In a drill's gearbox this shaft takes 8.8 Nm at 2,300 rpm from the motor and offers two ratios to the next shaft, 39.375 mm away. Heights count from the lower bearing's upper face. Both bearings are 10 x 26 x 8; the upper one starts at 138 and lets the shaft rise 0.5 mm. A helical wheel, 11 mm wide with a 12 mm bore and a 4 mm key, sits at 124 to 135. On the next shaft slides a double gear of module 1.25. Its 30-tooth wheel comes down to 8 to 15, its 49-tooth wheel, shifted by -0.3, up to 49 to 57. The 49 teeth pass 7.87 mm from our axis on their way. At its lowest, the shift fork's underside is at 15.2. Everything runs in grease, and 150 sets a year are needed.

The centre distance calls for 33 teeth against 30 and 14 against 49. The small pinion's root is only 15.1 mm in diameter, too little for a bore and key, so both gears are cut on the shaft itself. It is 16MnCr5, turned, hobbed, case-hardened 0.25 mm deep and ground.

Between the gears the shaft is 15 mm thick. That clears the passing 49-tooth wheel by 0.37 mm, and a hob can run out over it past the pinion's root.

The 14 teeth are shifted by +0.3 to match their wheel, and their face is 8 mm wide. The 33-tooth gear is only 6 mm wide, so its top stays below the fork even when the shaft rises 0.5 mm.

The helical wheel sits against a shoulder on a 12 mm seat. There the torque gives 16 × 8,840 / (π × 12³) = 26 MPa before the key seat's effect.

CAD program (CadQuery, mm):

```python
"""First shaft, about its own axis. The lower bearing's upper face, the brief's zero, lies at z = 384 (BOX_FLOOR)."""

from math import acos, atan2, cos, degrees, dist, pi, radians, sin, tan
import cadquery as cq

SPINDLE = (-36, 0)
BOX_FLOOR = 384
COVER_Z = (522, 547)
FIRST, FIRST_HELIX = (1, 11, 56, 0.3), 15
SECOND_SLOW, SECOND_FAST = (1.25, 14, 49, 0.3), (1.25, 33, 30, 0)
THIRD_SLOW = (2, 12, 36, 0.4)
FINAL = (2, 13, 35, 0.3)
BACKLASH = 0.1
GROOVE = 16
SECOND_FACES, SHIFT = (7, 8), {1: 18, -1: 26}  # face widths of the double gear's fast and slow wheels; SHIFT[1] is its travel, with neutral halfway
FIRST_Z = (508, 519)
SECOND_Z = 392
SECOND_TOP = SECOND_Z + sum(SECOND_FACES) + GROOVE + SHIFT[1]
FAST_TOP = SECOND_Z + SECOND_FACES[0] - 1  # the first shaft's large gear stays under the fork when the helix lifts that shaft by its end float
GROOVE_TOP = SECOND_TOP - SECOND_FACES[1]
WHEEL_SEAT_D = 12
SEAT = 0.01


def polar(r, angle, about=(0, 0)):
    return about[0] + r * cos(radians(angle)), about[1] + r * sin(radians(angle))


def heading(a, b):
    return degrees(atan2(b[1] - a[1], b[0] - a[0]))


def pitch_r(module, count, helix=0):
    return module * count / 2 / cos(radians(helix))


def centres(pair, helix=0):
    return pitch_r(pair[0], pair[1] + pair[2], helix)


SHAFT_1 = polar(centres(FIRST, FIRST_HELIX), 67)
SHAFT_3 = polar(centres(FINAL), -35, SPINDLE)
SPAN = dist(SHAFT_1, SHAFT_3)
SPREAD = degrees(acos((centres(SECOND_SLOW) ** 2 + SPAN**2 - centres(THIRD_SLOW) ** 2) / (2 * centres(SECOND_SLOW) * SPAN)))
SHAFT_2 = polar(centres(SECOND_SLOW), heading(SHAFT_1, SHAFT_3) + SPREAD, SHAFT_1)


def gear(module, count, shift, toward, bottom, top):
    """Involute teeth of 20 degrees, one of them pointing toward that angle."""
    r, angle = pitch_r(module, count), radians(20)
    base, tip, root = r * cos(angle), r + module * (1 + shift), r - module * (1.25 - shift)
    middle, step = 0.6 * base + 0.4 * tip, 360 / count

    def involute(a):
        return tan(a) - a

    def half(q):
        thickness = pi * r / count + 2 * module * shift * tan(angle) - BACKLASH
        return degrees(thickness / (2 * r) + involute(angle) - involute(acos(min(base / q, 1))))

    teeth = cq.Workplane("XY", origin=(0, 0, bottom)).moveTo(*polar(root, toward - half(root)))
    for a in (toward + k * step for k in range(count)):
        teeth = (
            teeth.lineTo(*polar(base, a - half(base)))  # radial below the base circle
            .threePointArc(polar(middle, a - half(middle)), polar(tip, a - half(tip)))
            .threePointArc(polar(tip, a), polar(tip, a + half(tip)))
            .threePointArc(polar(middle, a + half(middle)), polar(base, a + half(base)))
            .lineTo(*polar(root, a + half(root)))
            .threePointArc(polar(root, a + step / 2), polar(root, a + step - half(root)))
        )
    return teeth.close().extrude(top - bottom)


def driving(pair, at, mate, bottom, top):
    return gear(pair[0], pair[1], pair[3], heading(at, mate), bottom, top)


# A stepped shaft with chamfered ends
START, END, ENDS = BOX_FLOOR - 8, COVER_Z[0] + 8, 0.5
END_R, BODY_R, WHEEL_SEAT_R = (10 + SEAT) / 2, 15 / 2, (WHEEL_SEAT_D + 0.02) / 2
shaft = (
    cq.Workplane("XZ")
    .polyline(
        [
            (0, START),
            (END_R - ENDS, START),
            (END_R, START + ENDS),
            (END_R, BOX_FLOOR),
            (BODY_R, BOX_FLOOR),
            (BODY_R, FIRST_Z[0]),
            (WHEEL_SEAT_R, FIRST_Z[0]),
            (WHEEL_SEAT_R, COVER_Z[0]),
            (END_R, COVER_Z[0]),
            (END_R, END - ENDS),
            (END_R - ENDS, END),
            (0, END),
        ]
    )
    .close()
    .revolve(360, (0, 0, 0), (0, 1, 0))
)

shaft = shaft.union(driving(SECOND_FAST, SHAFT_1, SHAFT_2, SECOND_Z, FAST_TOP))
shaft = shaft.union(driving(SECOND_SLOW, SHAFT_1, SHAFT_2, GROOVE_TOP, SECOND_TOP))

key_seat = (
    cq.Workplane(cq.Plane(origin=(WHEEL_SEAT_D / 2 - 2.5, 0, FIRST_Z[0] + 6), xDir=(0, 0, 1), normal=(1, 0, 0)))
    .slot2D(10, 4)
    .extrude(4)
)

result = shaft.cut(key_seat)
```
